Laboratory staff hold a pipette for hours, often in wet gloves, and this part is the soft front of its handle, under the fingers. It covers a glass-filled polypropylene body, here a tube 21.6 mm across with flat flanks ending 7.6 mm in front of the axis; measured from the body's lower end, it has to run flush into the body's foot at 12.5 mm, which reaches 16.2 mm forward, and into the finger hook at 83.5 mm, which reaches 17 mm. The hand pushes down along it with up to 60 N to seat tips, it is steamed at 121 °C for 20 minutes and wiped with 70% ethanol, and 20,000 are needed a year.

The push runs along the handle, so the grip must neither slide on the body nor let the hand slide on it. A PP-based TPE moulded straight onto the body bonds to it without glue and leaves no gap for liquid. The bond runs about 17 mm round the tube and 65 mm along it, so 60 N gives 60 / 1,100 = 0.05 MPa of shear.

The front is waisted. It reaches about 13 mm from the axis some 28 mm up, where the TPE is only about 2 mm thick over the tube. Below that it flares to 16.2 mm, which gives the lowest finger a ledge to push on and meets the foot flush. Above, it swells to 17 mm to meet the hook without a step, and is about 6 mm thick there.

CAD program (build123d, mm):

```python
"""Grip. The handle's axis is z and its front faces +x. The body's lower end is at BODY_Z, 95.5 mm above the origin."""

from functools import cache
from build123d import *

CUT, KEEP = Mode.SUBTRACT, Mode.INTERSECT
BODY_Z = 95.5
SEAM_Z = 179
FOOT_ROWS = ((BODY_Z, 13.8, 15.6, 12.6, 0.3), (108, 16.2, 16.1, 12.3, 0.3))
GRIP_ROWS = (FOOT_ROWS[1], (112, 14.2, 16.3, 12.2, 0.5), (117, 13.1, 16.6, 12.1, 0.7), (124, 12.9, 16.9, 12, 0.8),
             (134, 13.4, 17.3, 12, 0.9), (148, 14.6, 17.9, 12, 1), (164, 16.2, 18.6, 12, 1), (SEAM_Z, 17, 19.3, 12, 1))
FLANK_FRONT = 7.6
TUBE_R = 10.8


def turned(*points):
    """A solid of revolution through (radius, height) points."""
    with BuildPart() as solid:
        with BuildSketch(Plane.XZ):
            Polygon(*points, align=None)
        revolve()
    return solid.part


def disc(radius, z0, z1):
    return turned((0, z0), (radius, z0), (radius, z1), (0, z1))


def oval(reach, half, full=1):
    """Control points of half an oval: an ellipse at fullness 0, squarer at 1."""
    side = [(0, half), ((0.55 + full / 4) * reach, half), ((1.325 - full / 8) * reach, (0.7 + full / 5) * half)]
    return [(x, -y) for x, y in side] + side[::-1]


@cache
def handle_form(rows, ruled=False):
    sections = []
    for z, front, back, half, full in rows:
        sides = oval(front, half, full), oval(-back, -half, full)
        sections.append(Wire([Edge.make_bezier(*[(x, y, z) for x, y in side]) for side in sides]))
    return Solid.make_loft(sections, ruled)


@cache
def grip_zone():
    """All that lies in front of the body's flanks and of its tube."""
    with BuildPart() as zone:
        for y, lean in ((-13, 0), (0, 0.2), (13, 0)):
            with BuildSketch(Plane.XZ.offset(y).shift_origin((lean, -y, lean))):
                with BuildLine():
                    edge = Bezier((FLANK_FRONT, 140), (FLANK_FRONT, 118), (8.2, 112), (10, 110.5), (18, 107.6))
                    Polyline(edge @ 1, (25, 107.6), (25, 182), (FLANK_FRONT, 182), edge @ 0)
                make_face()
        loft(ruled=True)
        add(disc(TUBE_R, 100, 185), rotation=(0, 0, 180), mode=CUT)
    return zone.part


with BuildPart() as grip:
    add(handle_form(GRIP_ROWS))
    add(grip_zone(), mode=KEEP)

result = grip.part
```
